At the end of each turn in a ball nut, this part must guide 3.175 mm balls over the crest of a 25 mm shaft and back into the neighbouring groove, in either direction, with balls arriving at about 1.5 m/s in grease. It fills a round-ended window, 17 × 6.5 mm, leaning 25° against the right-hand helix, in a nut wall that runs from 13 to 19.9 mm radius, and it is put in from the bore. Measured from the window's centre, the two grooves to be joined pass 2.5 mm to either side along the axis, on a 25.5 mm ball circle; beyond the window each groove runs on unused. The yearly need is 6,000.

The S-shaped channel is awkward to mill but opens wholly toward the shaft, so a mould core can form it and pull straight out. At 6,000 a year that pays for a mould. The material is 42CrMo4, hardened against the running balls.

The channel lifts the ball centre 1.5 mm within 35° either side of the middle, which carries the ball 0.16 mm over the middle of the crest. Its radius is 1.8 mm, 0.21 mm more than the ball's, and it narrows toward both mouths to hand the ball over in line with the track.

The plug tapers 0.5° outward for release and leaves 0.1 to 0.2 mm for glue all round. Two round lugs of 1.58 mm radius seat in the unused grooves. They line the channel up and stop the balls from pushing the plug outward. The inner face stays 0.2 mm off the crest, and the outer end lies below the nut's surface.

The model, in build123d:

```python
"""Deflector."""

from math import cos, radians, sin
from build123d import *

LEAD, SHAFT_D = 5, 25
BALL_CIRCLE = 25.5
CROSSING, LIFT = 35, 1.5  # a ball crosses the crest within +-35 degrees and rises so far
TRACK_R = BALL_CIRCLE / 2
HOUSING_D = 40  # the bore in which the nut sits, H7
BARREL_D = HOUSING_D - 0.02  # g6
WINDOW_L = 17
WINDOW_W = 6.5
WINDOW_SLANT = 25
GLUE_GAP, DRAFT, SUNK = 0.08, 0.5, 0.2
CHANNEL_R, CHANNEL_DRAFT, CREST_GAP = 1.8, 4, 0.2
LEAD_IN, LEAD_IN_R = 10, 1.55  # over +-10 degrees at each mouth the channel narrows on into the nut's track
LUG_R, LUG_ANGLE = 1.58, 12  # lugs seat in the idle groove and so line the channel up with the track


def polar(r, angle, z=0):
    return Vector(r * cos(radians(angle)), r * sin(radians(angle)), z)


def ball_centre(angle):
    """A point of a circuit, angle degrees on from the middle of its deflector."""
    over = radians(90) * sin(radians(90) * max(-1, min(1, angle / CROSSING)))
    return polar(TRACK_R + LIFT * cos(over), angle, LEAD * (angle / 360 - sin(over) / 2))


def return_channel():
    """The S-shaped room through which the balls cross the crest, open toward the shaft and tapered at both ends."""
    end = CROSSING + LEAD_IN
    with BuildPart() as channel:
        for angle in range(-end, end + 1, 5):
            radius = LEAD_IN_R + (CHANNEL_R - LEAD_IN_R) * min(1, (end - abs(angle)) / (2 * LEAD_IN))
            shoulder = polar(radius, CHANNEL_DRAFT)
            foot = shoulder + polar(1.5 * LIFT, CHANNEL_DRAFT - 90)
            ahead = ball_centre(angle + 0.1) - ball_centre(angle - 0.1)
            with BuildSketch(Plane(ball_centre(angle), x_dir=Vector(1, 0, 0).cross(ahead), z_dir=ahead)):
                with BuildLine():
                    ThreePointArc(shoulder, (0, radius), (-shoulder.X, shoulder.Y))
                    Polyline(shoulder, foot, (-foot.X, foot.Y), (-shoulder.X, shoulder.Y))
                make_face()
        loft()
    return channel.part


def deflector_blank():
    """The plug that fills a window, with two lugs that keep it from being pushed out."""
    with BuildPart() as plug:
        with BuildSketch(Plane.YZ.offset(SHAFT_D / 3)):
            SlotOverall(WINDOW_L - 2 * GLUE_GAP, WINDOW_W - 2 * GLUE_GAP, rotation=-WINDOW_SLANT)
        extrude(amount=BARREL_D / 3, taper=DRAFT)
        with Locations(*[polar(TRACK_R, side * LUG_ANGLE, side * LEAD * (0.5 + LUG_ANGLE / 360)) for side in (1, -1)]):
            Sphere(LUG_R)
        Cylinder(BARREL_D / 2 - SUNK, WINDOW_L, rotation=(0, 0, 180), mode=Mode.INTERSECT)
        Cylinder(SHAFT_D / 2 + CREST_GAP, WINDOW_L, rotation=(0, 0, 180), mode=Mode.SUBTRACT)
    return plug.part


plug, channel = deflector_blank(), return_channel()
with BuildPart() as deflector:
    add(plug)
    add(channel, mode=Mode.SUBTRACT)

result = deflector.part
```
